Two of these rods per truck hold a crawler's front axle fore and aft. They hang low, between the skid and the axle, and slide over rocks.

Requirements:
- 93.9 mm between the centres of the pivot balls at its ends.
- Each ball sits in a plastic rod end, whose face is 19 mm from the ball's centre. The rod end has an M4 thread 10.5 mm deep and is 6.4 mm across at that face.
- Push and pull of up to 500 N when a wheel is wedged.
- The truck may also rest on the rod's middle with its whole weight, 35 N.
- Wet, gritty use; scratches must not start rust.
- 10,000 rods a year.

Scratches rule out a painted or plated steel rod, so I use stainless 303, which also turns and threads well. Each link is bar, turned and threaded at both ends.

The length follows from the balls: 93.9 − 2 × 19 = 55.9 mm between the rod ends' faces. This part is 6 mm thick, almost flush with the rod ends, and gives each a shoulder to tighten against. The studs are 9.5 mm long, so they stop 1 mm short of the end of the thread.

Next to each shoulder a relief, 3 mm across and 1.5 long, lets the threading tool run out. It is the weakest section. In push or pull it sees 500 N / 7.07 mm² = 71 MPa. With the truck resting on the middle, the moment there is 17.5 N × 19 mm, or about 125 MPa even if the rod end's face gave no support. The 6 mm middle sees about 40 MPa, so it stays straight.

The model, in CadQuery:

```python
"""Front lower link."""

import math
import cadquery as cq

WHEELBASE = 313
TYRE_D = 118
AXLE_X, WHEEL_Z = WHEELBASE / 2, TYRE_D / 2
PORTAL_MODULE, PORTAL_TOP, PORTAL_LOW = 0.6, 20, 28
DROP = PORTAL_MODULE * (PORTAL_TOP + PORTAL_LOW) / 2
AXLE_Z = WHEEL_Z + DROP
BALL_W = 7
ROD_END = 19
STUD = 9.5
SKID_WALL, PIVOT_Z, FRONT_PIVOT_X = 30.1, 76, 52
PIVOT_Y = SKID_WALL - BALL_W / 2
LOWER_EYE = (-11.5, 35, -7.4)  # from the axle's middle, X away from the skid

skid_pivot = (FRONT_PIVOT_X, PIVOT_Y, PIVOT_Z)
on_axle = (AXLE_X + LOWER_EYE[0], LOWER_EYE[1], AXLE_Z + LOWER_EYE[2])
centres, d = round(math.dist(skid_pivot, on_axle), 1), 6  # between the balls, diameter
bare = centres - 2 * ROD_END

result = (
    cq.Workplane("XY", origin=(0, 0, -STUD))
    .circle(4 / 2).extrude(STUD - 1.5)
    .faces(">Z").workplane().circle(3 / 2).extrude(1.5)
    .faces(">Z").workplane().circle(d / 2).extrude(bare)
    .faces(">Z").workplane().circle(3 / 2).extrude(1.5)
    .faces(">Z").workplane().circle(4 / 2).extrude(STUD - 1.5)
    .faces("<Z or >Z").edges().chamfer(0.45)
)
```
